In a robotic mower a small upright gearmotor turns the screw that sets the cutting height, and this part holds both. The datum is the motor's upper face. The motor is 22 mm in diameter and 59 mm long, with a 12 mm boss 2 mm high and four M2.5 threads on a 17 mm circle. Above it a plain thrust bush, 8 mm outside with a 12 mm flange, carries the screw; the flange's underside must lie 6.4 mm above the datum. Two chassis bosses for 3.5 mm screws end 49 mm below the datum, 24 mm to either side of the axis. A stalled screw presses down with 240 N and twists with 0.25 N m. Ahead and behind, 20 mm from the axis are free up to 5 mm above the datum; at the lowest cut a cross rib of the cutting unit comes down to that height, from 10.7 mm ahead of the axis. The place is dry; 40,000 a year.

The screw's thrust must bypass the motor's own shaft, so the bush stands in the frame and the frame stands on the chassis. A hat over the motor does this with one straight pull of the mould.

It is 31 mm wide at the top with a 26 mm room inside. The 240 N pass down its wall at 240 / 224 mm² = 1.1 MPa. The top is 4.5 mm thick, which leaves 0.5 mm under the cutting unit's rib, with a 12.1 mm seat that centres the motor's boss. A small hub on it brings the bush to 6.4 mm, in a 7.95 mm bore for a press fit. Seat and bore are moulded in one part, so motor and screw share an axis.

The feet are a strip 16 mm wide and 3 mm thick. Each carries 120 N at 7.6 mm from the hat: 912 / 24 = 38 MPa. That asks for PA6-GF30 and not a softer plastic.

The part in FreeCAD (millimetres):

```python
"""Height frame. A hat over the height motor, with a hub for the screw's thrust bush; its origin is on the motor's face."""

import math
import FreeCAD as App
import Part
from FreeCAD import Vector

DRAFT = 1  # degrees
CLEAR = {2.9: 3.3, 3.5: 4, 4.2: 4.7}
SKIN_T = 3
LEAD_Z = 156
FRAME_FEET = 24
FRAME_Z = 107
FRAME_T, FRAME_SEAT, THRUST_Z = 4.5, 2.2, 6.4  # the frame's top, and its seats for the motor's boss and the thrust bush


def tan(degrees):
    return math.tan(math.radians(degrees))


def polar(r, degrees):
    return r * math.cos(math.radians(degrees)), r * math.sin(math.radians(degrees))


def oblong(x0, x1, y0, y1, r, z):
    """A closed wire at height z, with corners of radius r."""
    centres = [(x1 - r, y1 - r), (x0 + r, y1 - r), (x0 + r, y0 + r), (x1 - r, y0 + r)]
    arcs = [Part.makeCircle(r, Vector(x, y, z), Vector(0, 0, 1), 90 * i, 90 * i + 90) for i, (x, y) in enumerate(centres)]
    edges = []
    for here, then in zip(arcs, arcs[1:] + arcs[:1]):
        edges += [here, Part.makeLine(here.valueAt(here.LastParameter), then.valueAt(then.FirstParameter))]
    return Part.Wire(edges)


def prism(x0, x1, y0, y1, r, z0, z1, draft):
    """A rounded oblong from z0 to z1; it narrows toward z1 by draft."""
    inset = abs(z1 - z0) * tan(draft)
    start = oblong(x0, x1, y0, y1, r, z0)
    end = oblong(x0 + inset, x1 - inset, y0 + inset, y1 - inset, r - inset, z1)
    return Part.makeLoft([start, end], True, True)


def peg(x, y, z0, z1, d, draft=0.6):
    """A round boss or cored hole, d across at z0, narrowing toward z1."""
    long, base, axis = abs(z1 - z0), Vector(x, y, z0), Vector(0, 0, math.copysign(1, z1 - z0))
    if draft:
        return Part.makeCone(d / 2, d / 2 - long * tan(draft), long, base, axis)
    return Part.makeCylinder(d / 2, long, base, axis)


def bore(x, y, mouth, floor, d, lead=0.4):
    """A hole with a lead-in at its mouth."""
    axis = Vector(0, 0, math.copysign(1, floor - mouth))
    base = Vector(x, y, mouth)
    lead_in = Part.makeCone(d / 2 + lead, d / 2, lead, base, axis)
    return lead_in.fuse(Part.makeCylinder(d / 2, abs(floor - mouth) - lead, base + axis * lead, axis))


foot = FRAME_Z - LEAD_Z
frame = peg(0, 0, FRAME_T, foot, 31, -DRAFT).fuse(peg(0, 0, THRUST_Z, FRAME_T, 12, -DRAFT))
frame = frame.fuse(prism(-8, 8, -FRAME_FEET - 6, FRAME_FEET + 6, 6, foot, foot + SKIN_T, DRAFT)).removeSplitter()

holes = [peg(0, 0, 0, foot - 1, 26, -DRAFT), bore(0, 0, 0, FRAME_SEAT, 12.1), bore(0, 0, THRUST_Z, 2, 7.95)]
holes += [peg(*polar(8.5, a), -1, 5, 2.9, 0) for a in range(45, 360, 90)]
holes += [peg(0, y, foot - 1, foot + 5, CLEAR[3.5], 0) for y in (FRAME_FEET, -FRAME_FEET)]
for hole in holes:
    frame = frame.cut(hole)

result = frame.removeSplitter()
Part.show(result)
```
